One of two fixed fins that keep a tailless aircraft pointing ahead. Datum: x aft from the nose, y right, z up from the ground, in mm.

- The fin's plane passes through y 42, z 43 and rises outward at 50° to the horizontal.
- It is glued into a socket in the body's back that opens straight up. The socket's inner edge in plan runs through (537, 59), (562, 51.5), (597, 47) and (642, 45). Its floor is at z 62 at x 536, 55.5 at x 548, and 47 from x 570 aft.
- The propeller turns behind x 715.
- To fit the carrying bag, it stays within y 165 and z 200.
- Side force: about 3 N in a 10° sideslip at 35 m/s.
- It gets knocked in the bag and in the grass.
- 10,000 a year.

Three newtons, acting some 60 mm out from the body, bend the root with about 180 N mm. The section modulus there is about 1250 mm³, so the stress is about 0.14 MPa. Expanded polypropylene of 40 g/l starts to crush at about 0.2 MPa, so it holds, with little to spare, and the tip bends by roughly 2 cm. Knocks matter more, so I choose that foam, moulded in a steam chest, with no stiffener.

Measured from the line at y 42, z 43, the blade is 154 mm long in its own plane. Its chord falls from 119 to 59.5 mm and its thickness from 12 to 6 mm, so most of the foam is at the root, where the bending is. The socket's shape trims the root end, which leaves a blade 149 mm long with a longest chord of 109 mm. The trailing edge is 3.5 mm thick, which the beads can fill. The tip's rear corner is cut off. At 50° the tip reaches about y 143 and z 163, inside the bag.

A leaning blade can't be pushed straight down into a close socket. A wedge-shaped foot therefore fills the space inboard of the blade, and its walls draft 1° so that the whole root drops in from above. A 3 mm fillet blends the foot into the inner face. A shallow groove outlines a rudder on both faces.

CAD program (build123d, mm):

```python
"""Right fin, built in its own plane: x aft from the nose, y outward and up along the blade from the line at y 42, z 43 of the aircraft, z square to the blade toward its inner face."""

import functools
import math
from bisect import bisect
from itertools import accumulate
from build123d import *

LENGTH = 710
SEAM = 43  # height of the glued seam between the fuselage halves, and of the motor's axis
DRAFT, LEAST_DRAFT = 2, 1
CHINE = [(0, 10.5, 32), (13, 20, 33.3), (25, 26.5, 34.5), (42, 34.5, 36.2), (60, 40.5, 38), (83, 46, 40.3), (106, 49.5, 42.4), (130, 51.5, SEAM),
         (209, 55.5, SEAM), (254, 61, SEAM), (300, 69.5, SEAM), (346, 80.5, SEAM), (360, 84.5, SEAM), (369, 89, SEAM), (375.5, 94, SEAM),
         (378.5, 99, SEAM), (380, 106, SEAM), (383, 118, SEAM), (389, 127, SEAM), (400, 130, SEAM), (LENGTH, 130, SEAM)]
BACK = [(0, 40.5, 4, 40.3, 7, 39, 9, 37.4, 36, 34.5),
        (13, 50.5, 7.5, 50, 13, 47.5, 17, 43.5, 41, 38),
        (42, 67.5, 14, 66.5, 23, 60, 29, 54, 49, 43.5),
        (83, 85, 21, 84, 31, 75, 38.5, 65, 58, 50),
        (134, 98, 26, 97, 36, 86, 43.5, 73, 64, 54),
        (190, 108, 28, 107.5, 38.5, 92, 47.5, 76, 65, 54),
        (260, 112, 29, 111.5, 40, 93, 49.5, 75, 59, 49),
        (330, 108, 29, 107, 41, 91, 52, 70, 53, 47),
        (372, 102.5, 29, 101, 43, 85, 57, 66, 50, 46.5),
        (380, 101.5, 29, 100, 44, 83.5, 60, 65, 49.5, 46),
        (390, 100, 29, 98, 45, 82, 65, 64, 50.5, 49),
        (417, 95.5, 28, 93, 48, 78.5, 73, 64, 54.5, 54),
        (460, 89.5, 27, 87.5, 50, 76, 75, 65, 56.5, 56.5),
        (540, 79, 25, 77.5, 48, 69, 73, 58, 52, 52),
        (612, 70.5, 20, 69.5, 40, 61, 63, 51, 44.5, 44.5),
        (660, 66.5, 14, 66, 28, 56, 46, 47.5, 44.5, 44.5),
        (690, 63.5, 12, 63, 23, 52, 32, 45, 44.5, 44.5),
        (LENGTH, 61.5, 11, 61, 18, 51, 20, 44.5, 44.5, 44.5)]
BELLY = [(0, 23.5, 4, 23.7, 7, 25, 9, 26.6, 28, 29.5),
         (13, 19.5, 7.5, 19.8, 13, 22, 17, 25, 27, 29.5),
         (42, 16.5, 13, 16.8, 23, 20, 29, 24, 27.5, 31.5),
         (83, 15.5, 16, 15.8, 30, 19.5, 38.5, 25, 29.5, 35),
         (134, 15, 17, 15.3, 32, 19, 43.5, 26, 31, 37),
         (260, 14, 18, 14.3, 34, 18.5, 49, 27, 34, 39),
         (330, 13, 18, 13, 36, 18, 53, 27, 36.5, 40),
         (372, 12, 18, 12, 38, 17, 58, 27, 38.5, 40.5),
         (380, 12, 18, 12, 38, 17, 60, 28, 39, 41),
         (390, 11.5, 18, 11.5, 39, 17, 65, 30, 38.5, 39.5),
         (417, 11, 19, 11, 42, 17, 73, 32, 36.5, 36.5),
         (460, 11, 19, 11, 43, 17, 75, 32, 35, 35),
         (540, 13, 19, 13, 42, 19.5, 73, 35, 37.5, 37.5),
         (612, 18, 16, 18, 36, 26, 63, 39, 41.5, 41.5),
         (660, 21.5, 14, 22, 28, 32, 46, 40, 41.5, 41.5),
         (690, 23.5, 12, 24, 23, 34, 32, 41, 41.5, 41.5),
         (LENGTH, 24.5, 11, 25, 18, 35, 20, 41.5, 41.5, 41.5)]
ROOT_LE = 380
TRAILING = 3.5  # thickness of trailing edges, which the beads must fill
FIN_ANGLE, FIN_Y, FIN_BLEND = 50, 42, 3
FIN_ROOT = (0, 521, 640, 0, 6, 6)
FIN_TIP = (154, 613, 672.5, 0, 3, 3)
FIN_CORNER = [(656, 154), (671, 144.5)]
FIN_FOOT = [(537, 59), (562, 51.5, 150), (597, 47, 150), (642, 45)]  # inner edge of the foot, in plan
FIN_SOLE = [(536, 62), (548, 55.5), (570, 47)]  # its sole from the side
RUDDER = [(669, 127.5), (639, 131), (619.5, 30), (648, 26)]
RUDDER_LINE, RUDDER_DEEP = 1.5, 0.7


def tan(angle):
    return math.tan(math.radians(angle))


def faired(rows, x):
    """The row at x, on fair curves that pass through the given rows and never overshoot them."""
    k = min(max(bisect([row[0] for row in rows], x) - 1, 0), len(rows) - 2)
    step = rows[k + 1][0] - rows[k][0]
    t = (x - rows[k][0]) / step

    def slope(i, column):
        near = [(b[column] - a[column], b[0] - a[0]) for a, b in zip(rows[max(i - 1, 0):], rows[max(i - 1, 0) + 1:i + 2])]
        (rise_a, run_a), (rise_b, run_b) = near[0], near[-1]
        if rise_a * rise_b <= 0:
            return 0
        return 3 * (run_a + run_b) / ((run_a + 2 * run_b) * run_a / rise_a + (2 * run_a + run_b) * run_b / rise_b)

    return (x, *((1 + 2 * t) * (1 - t) ** 2 * rows[k][c] + t * (1 - t) ** 2 * step * slope(k, c)
                 + t * t * (3 - 2 * t) * rows[k + 1][c] + t * t * (t - 1) * step * slope(k + 1, c) for c in range(1, len(rows[0]))))


def between(a, b, x):
    """The row at x on the straight line through rows a and b."""
    return tuple(u + (v - u) * (x - a[0]) / (b[0] - a[0]) for u, v in zip(a, b))


def guided(points):
    """A cubic spline drawn by its guide points."""
    n = len(points) - 3
    return Edge.make_bspline(points, [0, 0, 0, *range(n + 1), n, n, n], 3)


def outline(points):
    """A sketch through corners (x, y) or (x, y, radius)."""
    with BuildSketch() as sketch:
        Polygon(*[p[:2] for p in points], align=None)
        for x, y, *radius in points:
            if radius and radius[0]:
                fillet(sketch.vertices().sort_by_distance((x, y, 0))[0], radius[0])
    return sketch.sketch


def drafted(points, z0, z1, draft=DRAFT, grow=0):
    """An outline at z0, grown by grow, and drawn to z1; it narrows on its way by draft."""
    way = 1 if z1 > z0 else -1
    with BuildPart() as block:
        with BuildSketch(Plane((0, 0, z0), (1, 0, 0), (0, 0, way))):
            add(outline([(x, way * y, *r) for x, y, *r in points]))
            if grow:
                offset(amount=grow, kind=Kind.INTERSECTION)
        extrude(amount=abs(z1 - z0), taper=draft)
    return block.part


def slab(x0, x1, y0, y1, z0, z1):
    return Solid.make_box(x1 - x0, y1 - y0, z1 - z0, Plane((x0, y0, z0)))


def profile_along_y(points, y0, y1):
    """A side outline (x, z), drawn from y0 to y1."""
    return Solid.extrude(Face(Wire.make_polygon([(x, y0, z) for x, z in points])), (0, y1 - y0, 0))


def profile_along_x(points, x0, x1):
    """A front outline (y, z), drawn from x0 to x1."""
    return Solid.extrude(Face(Wire.make_polygon([(x0, y, z) for y, z in points])), (x1 - x0, 0, 0))


def aerofoil(row, grow=0, trailing=TRAILING):
    """A section across y with a NACA four-digit thickness and a blunt trailing edge, thickened all round by grow."""
    y, front, rear, z, above, below = row
    points = []
    for k in range(-14, 15):
        s = (abs(k) / 14) ** 2
        full = 10 * (0.2969 * math.sqrt(s) - 0.126 * s - 0.3516 * s ** 2 + 0.2843 * s ** 3 - 0.1036 * s ** 4)
        high = ((above if k > 0 else below) - 0.09 * trailing / 2) * full + s * s * trailing / 2
        points.append(Vector(front + s * (rear - front), y, z + math.copysign(high, k)))
    ways = [(points[min(k + 1, 28)] - points[max(k - 1, 0)]).normalized() for k in range(29)]
    points = [p + Vector(-w.Z, 0, w.X) * grow for p, w in zip(points, ways)]
    return Wire([Edge.make_spline(points, parameters=list(range(29))), Edge.make_line(points[-1], points[0])])


def fuselage_section(x):
    _, wide, mid = faired(CHINE, x)
    back, belly = faired(BACK, x), faired(BELLY, x)
    edge = min(back[-1] - mid, mid - belly[-1]) / 2

    def guides(row, way):
        _, centre, y1, z1, y2, z2, y3, z3, inner, outer = row
        return [(y1 / 2, centre), (y1, z1), (y2, z2), (y3, z3), (y3 + 0.5 * (wide - y3), inner), (y3 + 0.85 * (wide - y3), outer), (wide - 0.2, mid + way * edge)]

    side = [(0, belly[1]), *guides(belly, -1), (wide + 0.1, mid), *reversed(guides(back, 1))]
    return Wire([guided([(x, y, z) for y, z in [*side, (0, back[1]), *((-y, z) for y, z in reversed(side))]])])


@functools.cache
def skin():
    """The fuselage's outer body, lofted through sections that lie closest where the chine turns."""
    fine = [k / 10 for k in range(10 * LENGTH + 1)]
    marks = [(x, 1.5 * faired(CHINE, x)[1], 60 * math.atan((x - ROOT_LE) / 15)) for x in fine]
    run = [0, *accumulate(math.dist(a, b) for a, b in zip(marks, marks[1:]))]
    count = 64
    return Solid.make_loft([fuselage_section(fine[min(bisect(run, run[-1] * k / count - 1e-6), len(fine) - 1)]) for k in range(count + 1)])


FIN_PLACE = {side: Location((0, side * FIN_Y, SEAM), (side * FIN_ANGLE, 0, 0)) for side in (1, -1)}


def fin_blade(thinner=0):
    rows = [(*row[:4], row[4] - thinner, row[5] - thinner) for row in (FIN_ROOT, FIN_TIP)]
    return Solid.make_loft([aerofoil(row, trailing=TRAILING - 2 * thinner) for row in rows], ruled=True)


def fin_bounds():
    """The right fin and its foot keep within this, so that the socket draws straight up."""
    front, rear = FIN_FOOT[0], FIN_FOOT[-1]
    high = 130
    points = [*FIN_FOOT, (rear[0] + 50, rear[1]), (rear[0] + 50, 170), (front[0], 170)]
    return drafted(points, SEAM + high, SEAM, LEAST_DRAFT, grow=(high - 18) * tan(LEAST_DRAFT)) - under_sole()


def under_sole():
    return profile_along_y([(400, FIN_SOLE[0][1]), *FIN_SOLE, (800, FIN_SOLE[-1][1]), (800, -200), (400, -200)], -200, 500)


def fin_foot():
    """The wedge that fills the socket inboard of the right fin."""
    low, high = SEAM - 1, 90
    inner = lambda z: FIN_Y + 0.5 + (z - SEAM) / tan(FIN_ANGLE)
    return profile_along_x([(30, low), (inner(low), low), (inner(high), high), (30, high)], FIN_FOOT[0][0] - 10, FIN_FOOT[-1][0] - 1)


def rudder_line():
    """The groove that marks the rudder on both faces."""
    with BuildPart() as groove:
        with BuildSketch():
            with BuildLine():
                Polyline(*RUDDER)
                offset(amount=RUDDER_LINE / 2, kind=Kind.INTERSECTION)
            make_face()
        extrude(amount=10, both=True)
        add(fin_blade(RUDDER_DEEP).moved(Location((0.5, 0, 0))), mode=Mode.SUBTRACT)
        add(slab(500, LENGTH, 0, 200, -0.8, 0.8), mode=Mode.SUBTRACT)
    return groove.part


@functools.cache
def make_right_fin():
    flat = FIN_PLACE[1].inverse()
    corner = [between(*FIN_CORNER, 650), between(*FIN_CORNER, 680), (690, 170)]
    with BuildPart() as fin:
        add(fin_blade())
        add(flat * (skin() & fin_foot()))
        fillet(fin.edges(Select.NEW).sort_by(Axis.Z)[-1], FIN_BLEND)  # blends the inner face into the fuselage's back
        add(rudder_line(), mode=Mode.SUBTRACT)
        add(drafted(corner, -10, 10, 0), mode=Mode.SUBTRACT)
        add(flat * fin_bounds(), mode=Mode.INTERSECT)
    return fin.part


result = make_right_fin()
```
